A servo's second gear needs its pinion. It turns at up to 635 rpm in grease between two fixed brass bushes with 2.00 mm bores, each 2 mm deep. Call the lower bush's top face zero; the upper bush's face is at 4.7 mm, and 0.2 mm of that is end play.

A wheel with a hub 1.8 mm thick sits on the pinion from 0 to 1.8 mm, with a hole broached to suit. The wheel's own teeth hang lower, at −4.9 to −3.1 mm and 7.35 mm from the axis, where they take 33 N at stall. They must not wobble. The pinion drives a wheel of 36 teeth, module 0.4, 20°, shift −0.4, at 9.0 mm centres, between 2.3 and 4.5 mm, with 121 N. Make it for 100,000 servos a year.

Wobble decides the layout. A 4.5 mm pinion bored to run on a pin with 0.05 mm of play could tilt by 0.6°. I cut the pinion on its own shaft instead, with a 1.98 mm journal at each end. With 0.02 mm of play over about 8 mm, the tilt is 0.14°.

The centres give 9 teeth, with a shift of +0.4 to hold back undercut. Below the running teeth, a 1.8 mm stub carries the same teeth at 4.1 mm instead of 4.72 mm over their tips. It is pressed into the wheel, and the step above it locates the hub.

Each journal is 1.9 mm long, just short of its bush. The upper one takes about 100 N, or some 140 MPa in bending.

The steel is 16MnCr5: turned, hobbed and case hardened for the teeth and journals, over a tough core. Journals and stub are ground afterwards, since hardening moves them.

CAD program (CadQuery, mm):

```python
"""Second pinion. z = 0 is the end of the lower journal, 1.9 mm below the top face of the lower bush."""

from math import acos, cos, degrees, pi, radians, sin, tan
import cadquery as cq

CHAMFER = 0.2
PRESSURE_ANGLE = 20


class Gear:
    """An involute spur gear: shift in modules, backlash in mm."""

    def __init__(self, module, teeth, shift, backlash=0):
        self.module = module
        self.teeth = teeth
        self.shift = shift
        self.backlash = backlash

    @property
    def tip_d(self):
        return self.module * (self.teeth + 2 + 2 * self.shift)

    @property
    def root_d(self):
        return self.module * (self.teeth - 2.5 + 2 * self.shift)

    def half_tooth(self, radius):
        """Half the angle that a tooth takes up at this radius."""
        alpha, pitch_d = radians(PRESSURE_ANGLE), self.module * self.teeth
        there = acos(min(pitch_d * cos(alpha) / 2 / radius, 1))
        thickness = self.module * (pi / 2 + 2 * self.shift * tan(alpha)) - self.backlash
        return degrees(thickness / pitch_d + tan(alpha) - alpha - tan(there) + there)


ROOT_ROUND = 0.35  # least height of the round root, in modules; it reaches up to the base circle if that is higher
OVERCUT = 0.02  # the tooth spaces run out this far past a turned blank
SHIFT = 0.4  # holds back undercut, which 9 teeth would need 0.47 to avoid fully; the wheels carry the backlash
PINION_2 = Gear(0.4, 9, SHIFT)
DECK_Z = 24.2
WHEEL_1_T, WHEEL_2_T, WHEEL_3_T, OUTPUT_T = 1, 1.8, 2.2, 4.2  # face widths
GEAR_PLAY = 0.2
GEAR_GAP, PINION_OVER = GEAR_PLAY + 0.3, 0.2  # between gears that overlap; the third pinion reaches past its wheel
WHEEL_1_Z = DECK_Z + 0.3
WHEEL_2_Z = WHEEL_1_Z + WHEEL_1_T + GEAR_GAP
PINION_3_Z = WHEEL_2_Z + WHEEL_2_T + GEAR_GAP
OUTPUT_Z = PINION_3_Z + PINION_OVER
OUTPUT_TOP = OUTPUT_Z + OUTPUT_T
WHEEL_3_Z = OUTPUT_TOP + GEAR_GAP
TRAIN_TOP = WHEEL_3_Z + WHEEL_3_T
HAT_T = 1.8
BRIDGE_Z = OUTPUT_TOP - HAT_T  # the second gear rests here
PINION_2_L = TRAIN_TOP - BRIDGE_Z
STUB_2_D = 4.1
JOURNAL_D, JOURNAL_L = 1.98, 1.9  # the second pinion is cut on its shaft, whose ground ends run in two bushes
SHAFT_2_L = PINION_2_L + 2 * JOURNAL_L


def polar(radius, angle):
    return radius * cos(radians(angle)), radius * sin(radians(angle))


def toothed(gear, tip_d=None):
    """Outline of a gear with rounded roots and a tooth on +x."""
    tip, root, pitch = (tip_d or gear.tip_d) / 2, gear.root_d / 2, 360 / gear.teeth
    start = max(root + ROOT_ROUND * gear.module, gear.module * gear.teeth * cos(radians(PRESSURE_ANGLE)) / 2)
    radii = [start + (tip - start) * (k / 4) ** 1.5 for k in range(5)]
    outline = cq.Workplane("XY")
    for k in range(gear.teeth):
        middle = k * pitch
        rising, falling = ([polar(r, middle + side * gear.half_tooth(r)) for r in radii] for side in (-1, 1))
        outline = (
            outline.spline(rising)
            .threePointArc(polar(tip, middle), falling[-1])
            .spline(falling[::-1])
            .threePointArc(polar(root, middle + pitch / 2), polar(start, middle + pitch - gear.half_tooth(start)))
        )
    return outline.close()


def pinion_profile(gear, length, stub_d, stub_l):
    """Corners (radius, z) of a turned pinion, from the end of its stub."""
    tip = gear.tip_d / 2
    return [(stub_d / 2 - CHAMFER, 0), (stub_d / 2, CHAMFER), (stub_d / 2, stub_l), (tip, stub_l), (tip, length)]


def journal_profile(d):
    """Corners (radius, z) of a journal, from its end to its shoulder."""
    return [(d / 2 - CHAMFER, 0), (d / 2, CHAMFER), (d / 2, JOURNAL_L)]


lower = journal_profile(JOURNAL_D)
teeth = [(r, JOURNAL_L + z) for r, z in pinion_profile(PINION_2, PINION_2_L, STUB_2_D, HAT_T)]
upper = [(r, SHAFT_2_L - z) for r, z in reversed(lower)]
pinion = (
    cq.Workplane("XZ")
    .polyline([(0, 0), *lower, *teeth, *upper, (0, SHAFT_2_L)])
    .close()
    .revolve(360, (0, 0, 0), (0, 1, 0))
    .intersect(toothed(PINION_2, PINION_2.tip_d + OVERCUT).extrude(SHAFT_2_L))
)

result = pinion
```
